Behind the sloping control panel of a low tow tractor, the panel's upper edge and the front edge of a battery lid meet. Something must carry both edges across the vehicle. Positions count back from the nose and sideways from the centre line.

- It joins two lengthwise rails, 30 mm deep, with inner faces 632 mm apart. Its top is flush with theirs.
- The panel's edge ends at 130 mm and is held by two M5 screws at 120 mm back, 116 mm to each side.
- The lid's edge begins at 131.5 mm and rests on the same member when shut.
- A person may step on the lid's edge at mid-span: 1,000 N.
- Twenty are needed a year, for indoor use.

This is a short beam with a flat top. As a simply supported span it sees 1,000 × 632 / 4 = 158 N·m. An S235 tube, 40 × 30 mm with 3 mm walls, lies flat so that its 30 mm depth matches the rails. It is stressed to about 50 MPa, well below the 235 MPa yield.

The 40 mm width reaches from 105 to 145 mm behind the nose. That puts the panel's screws 5 mm ahead of the middle and leaves the lid an overlap of 13.5 mm. The tube's corner radius takes 4 mm of that, so the flat ledge is 9.5 mm wide.

The tube is sawn square to 632 mm and welded between the rails. Two 7 mm holes in the top take M5 rivet nuts, countersunk so that their heads don't lift the panel.

The part in build123d (millimetres):

```python
"""Brow tube.

Origin in the middle of its right end, 316 mm right of the centre line and 125 mm behind the nose.
x runs along the tube to the vehicle's left, y up, z toward the nose."""

import math
from collections import namedtuple
from build123d import *

LENGTH, HALF = 1200, 358  # HALF: centre line to the outside of a side panel
SKIRT_Z = 60
NOSE_Z = 202
DECK_Z = 300
HUMP_Z = 448
BROW_Y = 96
HUMP_FOOT, HUMP_FRONT, HUMP_BACK, TAIL_Y = 600, 742, 880, 1000
SKIN = 2
HINGE_X = 262
HINGE_LEAF = 6
HINGE_PIN = 6.5
HINGE_HOLES = (30, 15)
TUBE_W, TUBE_D, TUBE_WALL, TUBE_R = 40, 30, 3, 4
BRACKET = 3
RAIL_X = HALF - SKIN - TUBE_W / 2
INNER_X = RAIL_X - TUBE_W / 2
LOW_Z, TOP_Z, ROOF_Z = SKIRT_Z + TUBE_D, DECK_Z - SKIN, HUMP_Z - SKIN  # upper faces of the three levels
WHEEL_POST = 110  # axle to the middle of each wheel post
BROW_TUBE, DECK_TUBES, ROOF_TUBES = 125, (437, 557), (768, 858)
RIVET_NUTS = {5: (7, 9.8), 6: (9, 12), 8: (11, 12.9)}
RIVET_SINK = 0.5
FRONT_PAN_BOLTS = (425, 645)
PAN_FLOOR_BOLTS_X = 110
REAR_PAN_BOLTS = (950, 1015)
GUTTER_BOLTS_X = 150
AXLE_Y = 805
BEAM_Y = 125
BUFFER_STUD = 6
BATTERY = (306, 169, 211)
BATTERY_Y = 300
TRAY_W = BATTERY[1] + 4 * BRACKET  # over its walls and their bends
FLOOR_TUBE_Y = BATTERY_Y + (TRAY_W + TUBE_W) / 2
ROD_REACH = 103
RODS_Y = (BATTERY_Y - ROD_REACH, BATTERY_Y + ROD_REACH)
SCANNER_X = -245
FOOT_X = 60
SCANNER_FOOT_BOLTS = [(x, SKIN + TUBE_W / 2) for x in (-FOOT_X, FOOT_X)]
SENSOR_BOLTS = (88, 111)
CLIP_Z = 200
CLIP_ARM = 17
RAIL_CLIPS_X, RAIL_CLIPS_Y, NOSE_CLIPS_X, NOSE_CLIPS_Y = INNER_X + 11, (250, 390, 520), (-100, 200), 14
BRIDGE_Y = 165
BRIDGE_PITCH = 18
SIDES = (1, -1)  # left, right
PROFILE = [(0, SKIRT_Z), (0, NOSE_Z), (BROW_Y, DECK_Z), (HUMP_FOOT, DECK_Z), (HUMP_FRONT, HUMP_Z), (HUMP_BACK, HUMP_Z), (TAIL_Y, DECK_Z), (LENGTH, DECK_Z)]
FASCIA_LINE, HUMP_LINE, TAIL_LINE = PROFILE[1:3], PROFILE[3:5], PROFILE[5:7]
FASCIA_TILT, HUMP_TILT, TAIL_TILT = (math.degrees(math.atan2(b[1] - a[1], b[0] - a[0])) for a, b in (FASCIA_LINE, HUMP_LINE, TAIL_LINE))


def at(x=0, y=0, z=0, turn=(0, 0, 0)):
    return Location((x, y, z), turn)


def facing(origin, z_dir, x_dir):
    return Plane(origin, x_dir, z_dir).location


FLIP = (180, 0, 0)
TO_FRONT = (90, 0, 0)
NOSE, REAR = at(turn=TO_FRONT), facing((0, LENGTH, 0), (0, 1, 0), (-1, 0, 0))  # on both, y is the height
FASCIA, HUMP, TAIL = (at(0, *line[0], (tilt, 0, 0)) for line, tilt in ((FASCIA_LINE, FASCIA_TILT), (HUMP_LINE, HUMP_TILT), (TAIL_LINE, TAIL_TILT)))
DECK, ROOF = at(z=DECK_Z), at(z=HUMP_Z)


def on_side(side, y, z):
    return at(side * HALF, y, z, (0, side * 90, 0))


def both(x, ys):
    return [(side * x, y) for y in ys for side in SIDES]


LOW_ROW, TOP_ROW = SKIRT_Z + TUBE_D / 2, TOP_Z - TUBE_D / 2
SIDE_HOLES = [(24, LOW_ROW), (236, LOW_ROW), (454, LOW_ROW), (662, LOW_ROW), (1183, LOW_ROW), (24, 198), (116, TOP_ROW), (674, TOP_ROW), (847, TOP_ROW), (807, 417)]
NOSE_HOLES, LIP_HOLES, FASCIA_HOLES = both(RAIL_X, (LOW_ROW, 167)), both(RAIL_X, (190,)), both(RAIL_X, (69,))
BROW_HOLES = both(RAIL_X, (120,)) + both(116, (120,))
DECK_HOLES = both(RAIL_X, DECK_TUBES) + [(0, y) for y in DECK_TUBES]
HUMP_HOLES = both(RAIL_X, (41, 162))
ROOF_HOLES = both(RAIL_X, (777, 848)) + both(245, ROOF_TUBES[:1]) + [(0, ROOF_TUBES[0])]
REAR_HOLES = both(RAIL_X, (LOW_ROW + 20, 250))
SIDE_SCREWS = [on_side(side, y, z) for side in SIDES for y, z in SIDE_HOLES]
NOSE_SCREWS, LIP_SCREWS, FASCIA_SCREWS, BROW_SCREWS, DECK_SCREWS, HUMP_SCREWS, ROOF_SCREWS, REAR_SCREWS = (
    [face * at(*hole) for hole in holes]
    for face, holes in ((NOSE, NOSE_HOLES), (NOSE, LIP_HOLES), (FASCIA, FASCIA_HOLES), (DECK, BROW_HOLES), (DECK, DECK_HOLES), (HUMP, HUMP_HOLES), (ROOF, ROOF_HOLES), (REAR, REAR_HOLES))
)
RIDGE_Y = HUMP_BACK + HINGE_PIN * math.tan(math.radians(-TAIL_TILT / 2))  # the rear hinges straddle the ridge
REAR_HINGES = [at(side * HINGE_X, RIDGE_Y, HUMP_Z + HINGE_PIN) for side in SIDES]


def leaf_screws(hinges, way):
    return [hinge * at(side * HINGE_HOLES[0] / 2, way * HINGE_HOLES[1], HINGE_LEAF - HINGE_PIN) for hinge in hinges for side in SIDES]


ROOF_HINGE_SCREWS = leaf_screws(REAR_HINGES, -1)
UNDER_LEAF = at(z=-HINGE_LEAF - SKIN)
POST_CLIPS = [facing((side * INNER_X, AXLE_Y + y, CLIP_Z + CLIP_ARM), (-side, 0, 0), (0, 0, -1)) for side in SIDES for y in (-WHEEL_POST, WHEEL_POST)]
RAIL_CLIPS = [facing((side * RAIL_CLIPS_X, y, TOP_Z - TUBE_D), (0, 0, -1), (side, 0, 0)) for side in SIDES for y in RAIL_CLIPS_Y]
CLIPS = POST_CLIPS + RAIL_CLIPS + [at(x, NOSE_CLIPS_Y, LOW_Z, (0, 0, 90)) for x in NOSE_CLIPS_X]
BRIDGE_BOLTS = [at(side * INNER_X, BRIDGE_Y + way * BRIDGE_PITCH / 2, TOP_ROW, (0, -side * 90, 0)) for side in SIDES for way in SIDES]
FRONT_PAN_HOLES, REAR_PAN_HOLES = both(RAIL_X, FRONT_PAN_BOLTS) + both(PAN_FLOOR_BOLTS_X, (FLOOR_TUBE_Y,)), both(RAIL_X, REAR_PAN_BOLTS)
GUTTER_Z, GUTTER_HOLES = ROOF_Z - TUBE_D, both(GUTTER_BOLTS_X, ROOF_TUBES)
FRAME_NUTS = [
    *[(screw * at(z=-SKIN), 5) for screw in SIDE_SCREWS + NOSE_SCREWS + LIP_SCREWS + FASCIA_SCREWS + BROW_SCREWS + DECK_SCREWS + HUMP_SCREWS + ROOF_SCREWS + REAR_SCREWS],
    *[(screw * UNDER_LEAF, 5) for screw in ROOF_HINGE_SCREWS],
    *[(at(SCANNER_X + x, y, LOW_Z), 5) for x, y in SCANNER_FOOT_BOLTS],
    *[(at(0, y, SKIRT_Z, FLIP), 5) for y in SENSOR_BOLTS],
    *[(at(x, y, SKIRT_Z, FLIP), 5) for x, y in FRONT_PAN_HOLES + REAR_PAN_HOLES],
    *[(at(x, y, GUTTER_Z, FLIP), 5) for x, y in GUTTER_HOLES],
    *[(place, 5) for place in CLIPS + BRIDGE_BOLTS],
    *[(at(side * RAIL_X, BEAM_Y, LOW_Z), BUFFER_STUD) for side in SIDES],
    *[(at(0, y, LOW_Z), 8) for y in RODS_Y],
]
Member = namedtuple("Member", "length depth start end places")  # along x; depth along y; mitres in degrees


def cross_member(ys, top):
    return Member(2 * INNER_X, TUBE_D, 0, 0, [at(-INNER_X, y, top - TUBE_D / 2, TO_FRONT) for y in ys])


BROW_CROSS = cross_member((BROW_TUBE,), TOP_Z)


def lies_on(member, place, spot):
    x, y, z = (place.inverse() * spot).position
    on_face = abs(max(abs(y) - member.depth / 2, abs(z) - TUBE_W / 2)) < 0.02
    return on_face and y * math.tan(math.radians(member.start)) < x < member.length + y * math.tan(math.radians(member.end))


def nut_holes(member):
    """The holes of a tube for its rivet nuts, in its own coordinates."""
    found = [(place.inverse() * spot, thread) for place in member.places for spot, thread in FRAME_NUTS if lies_on(member, place, spot)]
    return list({tuple(round(v, 2) for v in own.position): (own, RIVET_NUTS[thread][0]) for own, thread in found}.values())


member = BROW_CROSS

with BuildPart() as tube:
    with BuildSketch(Plane.YZ.offset(-TUBE_W)):
        RectangleRounded(member.depth, TUBE_W, TUBE_R)
        RectangleRounded(member.depth - 2 * TUBE_WALL, TUBE_W - 2 * TUBE_WALL, TUBE_R - TUBE_WALL, mode=Mode.SUBTRACT)
    extrude(amount=member.length + 2 * TUBE_W)
    for x, mitre, keep in ((0, member.start, Keep.TOP), (member.length, member.end, Keep.BOTTOM)):
        split(bisect_by=Plane((x, 0, 0), z_dir=(1, -math.tan(math.radians(mitre)), 0)), keep=keep)
    for spot, d in nut_holes(member):
        with Locations(spot):
            CounterSinkHole(d / 2, d / 2 + RIVET_SINK, 2 * TUBE_WALL, 90)

result = tube.part
```
